Please design the cover that closes the driver end of a robot joint. Datum: the motor housing's rear face, z rearward, x and y from the axis. The housing is Ø66 with a Ø63.6 bore, and has M2 threads on a 62 mm circle at 90, 220 and 330°, in bosses that each interrupt the bore over 10.5 mm.

The Ø59 board's top is at z 1.8. It has Ø10 notches round the three cover screws, and is cut off at x -26.3 except for the power socket's tongue. On it stand:

- two bus sockets, 8.25 x 4.25, at x ±9, y -22, up to z 6, plugged from behind;
- a power socket, 7.95 wide, x -32.1 to -24.5, up to z 3.8, plugged from -x. Its board tongue is 10.2 wide. Fingertips must reach the plug's latches, and its live inner end must be covered;
- six MOSFETs, up to z 2.8, cooled through a 23 x 9 x 2 pad centred at x 0, y 19.25 and squeezed by 0.4;
- screw heads, the motor's socket and its leads, up to z 3.8.

The cover must come off with the power plug in. Dry indoor air. 1,500 a year.

The sockets end at z 6, so a 6 mm cover leaves them flush in their windows. I turn a cup from 6061, which carries the MOSFETs' heat well, and mill it inside and out.

The cavity leaves a 1.2 mm floor over most of the board. Beyond y 13 the floor thickens to 2 mm to spread the heat, and a 0.4 mm pocket there holds the pad in place at z 4.4.

For the power plug I cut a bay 24 mm wide into the rim. A 1.2 mm wall behind it covers the live tails. The gate around socket and board tongue is open toward the housing, with 0.25 mm of play, so the cover lifts straight off.

Arcs of a 1 mm lip centre the cover in the housing's bore, with gaps at the three screws. The screw heads sit in pockets open to the rim, on 2.6 mm of metal.

CAD program (build123d, mm):

```python
"""Rear cover. The power socket's mouth stands free in a bay, where fingers reach the plug's latches, and its live tails lie behind the bay's wall.

Its gate is open toward the motor housing, so that the cover lifts off with the plug in."""

import math
from build123d import *

BODY_D = 66
FRONT_L, RING_L, MOTOR_L, COVER_L = 14, 5, 21, 6
EDGE, LEAD_IN, SEAM = 0.2, 0.3, 0.1
RIM_PCD = 62
NOTCH_W, COVER_SEAT = 4.6, 2.6
RIB_ANGLES = (90, 220, 330)  # the cover screws; the second is 10 degrees off even spacing, so that the cover fits one way only
WALL = 1.2  # the cover's floor and inner walls, and the plate under the board's spacers
M2_CLEAR = 2.2
SLIP_PLAY = 0.04
MOTOR_AT = FRONT_L + RING_L
COVER_AT = MOTOR_AT + MOTOR_L
SHELL_BORE = 63.6
CORNER_R = 3.3
PLATE_AT = 36.4
SPACER_L = 3.2
BOARD_T = 1
BOARD_AT = PLATE_AT + WALL + SPACER_L
PARTS_AT = BOARD_AT + BOARD_T
GH_L = 8.25
GH_W = 4.25
POWER_SOCKET = (7.6, 7.95, 2)
BAY_X = -28
BAY_W = 24
TONGUE_W = 10.2
TONGUE_PLAY = 0.25
BUS_PLACES = ((-9, -22, 180), (9, -22, 180))
WINDOW_PLAY, WINDOW_R = 0.4, 0.8
FET_H = 1
FET_COLUMNS = (-9, 0, 9)
FET_ROWS = (21.5, 17)
PAD_L, PAD_W, PAD_T, PAD_R, PAD_SQUEEZE, PAD_PLAY = 23, 9, 2, 1.5, 0.4, 0.2
CAVITY_D, LIP_BORE, LIP_L, LIP_GAP, HEAT_STEP_Y, HEAT_STEP_Z = 60.8, 61, 1, 12, 13, 4
PAD_PLACE = (FET_COLUMNS[1], sum(FET_ROWS) / 2)
PAD_SEAT_Z = PARTS_AT + FET_H + PAD_T - PAD_SQUEEZE - COVER_AT


def on_circle(pcd, angles):
    """Points (x, y) at these angles."""
    return [(pcd / 2 * math.cos(a), pcd / 2 * math.sin(a)) for a in map(math.radians, angles)]


COVER_HOLES = on_circle(RIM_PCD, RIB_ANGLES)


def chamfered(outline):
    """The outline's points (diameter, z), with each chamfer as its two ends."""
    points = []
    for k, (d, z, *size) in enumerate(outline):
        if not size:
            points.append((d, z))
            continue
        for other in (outline[k - 1], outline[(k + 1) % len(outline)]):
            share = size[0] / math.hypot((other[0] - d) / 2, other[1] - z)
            points.append((d + (other[0] - d) * share, z + (other[1] - z) * share))
    return points


def half_section(outside, bore=None):
    """The sketch to revolve. Outside and bore both run from front to rear; without a bore the piece is solid."""
    bore = bore or [(0, outside[0][1]), (0, outside[-1][1])]
    with BuildSketch(Plane.XZ) as section:
        with BuildLine():
            Polyline([(d / 2, z) for d, z in chamfered(outside + bore[::-1])], close=True)
        make_face()
    return section.sketch


def circles(points, d, z=0):
    with BuildSketch(Plane.XY.offset(z)) as sketch:
        with Locations(points):
            Circle(d / 2)
    return sketch.sketch


def spokes(radius, angles):
    """Places at that radius, each with its x pointing outward."""
    return [Rot(0, 0, angle) * Pos(radius, 0) for angle in angles]


def screw_notches(angles, z):
    """Pockets for screw heads, open to the rim."""
    with BuildSketch(Plane.XY.offset(z)) as sketch:
        with Locations(spokes((RIM_PCD + NOTCH_W) / 2, angles)):
            SlotCenterToCenter(NOTCH_W, NOTCH_W)
    return sketch.sketch


LIP_D = SHELL_BORE - 2 * SLIP_PLAY
POWER_GATE = [(TONGUE_W + 2 * TONGUE_PLAY, PARTS_AT + TONGUE_PLAY - COVER_AT),
              (POWER_SOCKET[1] + 2 * TONGUE_PLAY, PARTS_AT + POWER_SOCKET[2] + TONGUE_PLAY - COVER_AT)]  # width and height, over the board's tongue and over the socket
COVER_OUTSIDE = [(LIP_D, -LIP_L, LEAD_IN), (LIP_D, 0), (BODY_D, 0, SEAM), (BODY_D, COVER_L, EDGE)]


def cover_cavity(z, stepped=False):
    """The room for the board, round the screw bosses and the power bay. Its deeper level is set in, and stops at the step that cools the MOSFETs."""
    inset = CORNER_R + EDGE * stepped
    with BuildSketch(Plane.XY.offset(z)) as sketch:
        Circle(CAVITY_D / 2 - inset)
        with Locations(COVER_HOLES):
            Circle(NOTCH_W / 2 + WALL + inset, mode=Mode.SUBTRACT)
        with Locations((BAY_X + WALL + inset, 0)):
            Rectangle(BODY_D, BODY_D, align=(Align.MAX, Align.CENTER), mode=Mode.SUBTRACT)
        if stepped:
            with Locations((0, HEAT_STEP_Y - CORNER_R)):
                Rectangle(BODY_D, BODY_D, align=(Align.CENTER, Align.MIN), mode=Mode.SUBTRACT)
        offset(amount=CORNER_R)
    return sketch.sketch


def pad_seat():
    with BuildSketch() as sketch:
        with Locations(PAD_PLACE):
            RectangleRounded(PAD_L + 2 * PAD_PLAY, PAD_W + 2 * PAD_PLAY, PAD_R + PAD_PLAY)
    return sketch.sketch


def cover_windows():
    with BuildSketch() as sketch:
        with Locations([place[:2] for place in BUS_PLACES]):
            RectangleRounded(GH_L + 2 * WINDOW_PLAY, GH_W + 2 * WINDOW_PLAY, WINDOW_R)
    return sketch.sketch


def power_bay(z):
    with BuildSketch(Plane.XY.offset(z)) as sketch:
        with Locations((BAY_X, 0)):
            RectangleRounded(BAY_W / 2, BAY_W, CORNER_R, align=(Align.MAX, Align.CENTER))
    return sketch.sketch


with BuildPart() as part:
    revolve(half_section(COVER_OUTSIDE), Axis.Z)
    with BuildSketch():  # leaves arcs of lip, which centre the cover
        Circle(LIP_BORE / 2)
        with Locations(spokes(RIM_PCD / 2, RIB_ANGLES)):
            Rectangle(LIP_GAP, LIP_GAP)
    extrude(amount=-LIP_L, mode=Mode.SUBTRACT)
    extrude(cover_cavity(0), amount=HEAT_STEP_Z, dir=(0, 0, 1), mode=Mode.SUBTRACT)
    extrude(cover_cavity(HEAT_STEP_Z, stepped=True), amount=COVER_L - WALL - HEAT_STEP_Z, dir=(0, 0, 1), mode=Mode.SUBTRACT)
    extrude(pad_seat(), amount=PAD_SEAT_Z, mode=Mode.SUBTRACT)
    extrude(cover_windows(), amount=COVER_L, mode=Mode.SUBTRACT)
    extrude(power_bay(WALL), amount=COVER_L, mode=Mode.SUBTRACT)
    for width, height in POWER_GATE:
        with BuildSketch(Plane.XY.offset(height)):
            with Locations((-BODY_D / 2, 0)):
                Rectangle(BAY_W, width)
        extrude(amount=-height - LIP_L, mode=Mode.SUBTRACT)
    extrude(screw_notches(RIB_ANGLES, COVER_SEAT), amount=COVER_L, mode=Mode.SUBTRACT)
    extrude(circles(COVER_HOLES, M2_CLEAR), amount=COVER_L, mode=Mode.SUBTRACT)

result = part.part
```
